Under a drone's motor lies the 3 mm nylon floor of its mount, and four M3 screws come up through metal spacers in that floor, 6 mm across, into the motor's foot; this part backs the floor from below, in a recess 29 mm across. From the motor's axis, the screws stand at radius 8 mm (45° and 225°) and 9.5 mm (135° and 315°), the shaft needs an 8 mm opening, and rain drains through 4.4 mm holes in the floor at radius 11 mm (0°, 90° and 270°). The motor lifts with 9.7 N, and 1,200 pieces are needed a year.

When the motor lifts, only its screws and spacers go with it, and the spacers slide freely in the floor. This plate catches the floor from below and passes the 9.7 N into it. It also gives the screw heads metal to sit on, so the clamp runs from plate to spacer to motor foot without nylon in between.

A flat disc is enough. It is cut by laser from 1.52 mm aluminium 5052, and tumbled to take off the edges. At 28.4 mm it nearly fills the recess, with 0.3 mm to spare all round, so the load spreads over most of the floor.

The screw holes are 3.3 mm, the shaft's opening 8 mm. Three 3.2 mm holes stand under the floor's drains; without them the plate would dam the water in the cup. The narrowest rim, outside a drain, is 1.6 mm wide, about the sheet's thickness.

CAD program (build123d, mm):

```python
"""Motor plate."""

import math
from build123d import *

MOTOR_PLATE_D = 28.4
MOTOR_PLATE_T = 1.52
SHAFT_RELIEF = 8
DRAIN_R = 11
MOTOR_HOLES = [(8, 45), (9.5, 135), (8, 225), (9.5, 315)]  # M3 on the usual 16 x 19 cross


def polar(r, angle):
    return r * math.cos(math.radians(angle)), r * math.sin(math.radians(angle))


with BuildPart() as plate:
    with BuildSketch():
        Circle(MOTOR_PLATE_D / 2)
        with Locations(*[polar(*hole) for hole in MOTOR_HOLES]):
            Circle(1.65, mode=Mode.SUBTRACT)
        Circle(SHAFT_RELIEF / 2, mode=Mode.SUBTRACT)
        with PolarLocations(DRAIN_R, 3, -90, 270):
            Circle(1.6, mode=Mode.SUBTRACT)
    extrude(amount=MOTOR_PLATE_T)

result = plate.part
```
